In each leg of a robot, a servo that swings the leg sideways carries a second servo that lifts it. Two plates join them; this is the one below.

- Datum: the swing axis, at the height of the lift axis. x points outward.
- On the swing axis sits a flanged ball bearing, 10 mm outside diameter, flange 11.6 mm, pressed in from below. The plate's upper face lies 23 mm below the datum there.
- The lift servo's flat underside lies 11 mm below the datum, with M2.5 threads at x = 39 and 47, y = ±7.
- The swing servo's case reaches x = 11 and 18.5 mm down.
- The body's rim passes at x = −12.
- Load: 80 N at the bearing, along x, either way.
- Dry rooms. 30 a year.

The two faces to be joined differ by 12 mm in height, so the plate is a strip with a joggle. Bending one 2 mm sheet is cheaper than milling the step from solid at 30 a year. 5052-H32 takes the 2 mm inside radius.

The weak places are the joggle and the first pair of screw holes: 80 N × 12 mm = 0.96 N m on a section 22 mm wide and 2 mm thick gives 65 MPa in the joggle. At x = 39 two 2.9 mm holes leave 16.2 mm of width, and the same moment gives up to 89 MPa. The alloy yields near 190 MPa. I therefore keep the full width in the joggle, without windows.

The round end has a radius of 11 mm. It backs the bearing's flange and passes the body's rim with 1 mm to spare. The slope runs at 50° between x = 21 and 31.5, beyond the swing servo's case.

The bearing seat is drilled and reamed to 9.99 mm after bending, so the bend cannot pull it out of place. It is masked during anodising. A small countersink leads the bearing in.

The part in build123d (millimetres):

```python
"""Lower hip plate, drawn upside down: the origin is the datum on the swing axis, x points outward and z points down."""

import math
from build123d import *

HIP = 47
SHEET = 2
BEND_R = 2
CLEAR = 2.9
EDGE_BREAK = 0.3
SERVO_W = 22
SIDE_HOLES = [(0, -7), (8, 7), (0, 7), (8, -7)]
HORN_FACE = 20
BEARING_SEAT = 9.99
YAW_DROP = 3
EYE_R = 11
HIP_KINK, HIP_END, HIP_CORNER = 31.5, 51, 3
HIP_SLOPES = {1: 35, -1: 50}


def nearest(vertices, points):
    return [vertices.sort_by_distance((x, y, 0))[0] for x, y in points]


def hip_levels(side):
    """How far a hip plate's inner face lies from the pitch axis: at the yaw servo, and on the pitch servo."""
    return HORN_FACE - side * YAW_DROP, SERVO_W / 2


def hip_blank(side):
    """A joggled strip from the yaw axis to the pitch servo's flank; side 1 lies above, -1 below."""
    high, low = hip_levels(side)
    slope = math.radians(HIP_SLOPES[side])
    start, shift = HIP_KINK - (high - low) / math.tan(slope), SHEET * math.tan(slope / 2)
    under = [(-EYE_R, high), (start, high), (HIP_KINK, low), (HIP_END, low)]
    over = [(HIP_END, low + SHEET), (HIP_KINK + shift, low + SHEET), (start + shift, high + SHEET), (-EYE_R, high + SHEET)]
    with BuildPart() as strip:
        with BuildSketch(Plane.XZ) as section:
            Polygon(*under, *over, align=None)
            fillet(nearest(section.vertices(), (under[1], over[1])), BEND_R)
            fillet(nearest(section.vertices(), (under[2], over[2])), BEND_R + SHEET)
        extrude(amount=EYE_R, both=True)
        with BuildSketch() as plan:
            Rectangle(HIP_END, 2 * EYE_R, align=(Align.MIN, Align.CENTER))
            fillet(plan.vertices().group_by(Axis.X)[-1], HIP_CORNER)
            Circle(EYE_R)
        extrude(amount=high + SHEET, mode=Mode.INTERSECT)
    return strip.part


with BuildPart() as plate:
    add(hip_blank(-1))
    with Locations((0, 0, hip_levels(-1)[0] + SHEET)):
        CounterSinkHole(BEARING_SEAT / 2, BEARING_SEAT / 2 + EDGE_BREAK, counter_sink_angle=90)
    with Locations(*[(HIP - x, y) for x, y in SIDE_HOLES]):
        Hole(CLEAR / 2)

result = plate.part
```
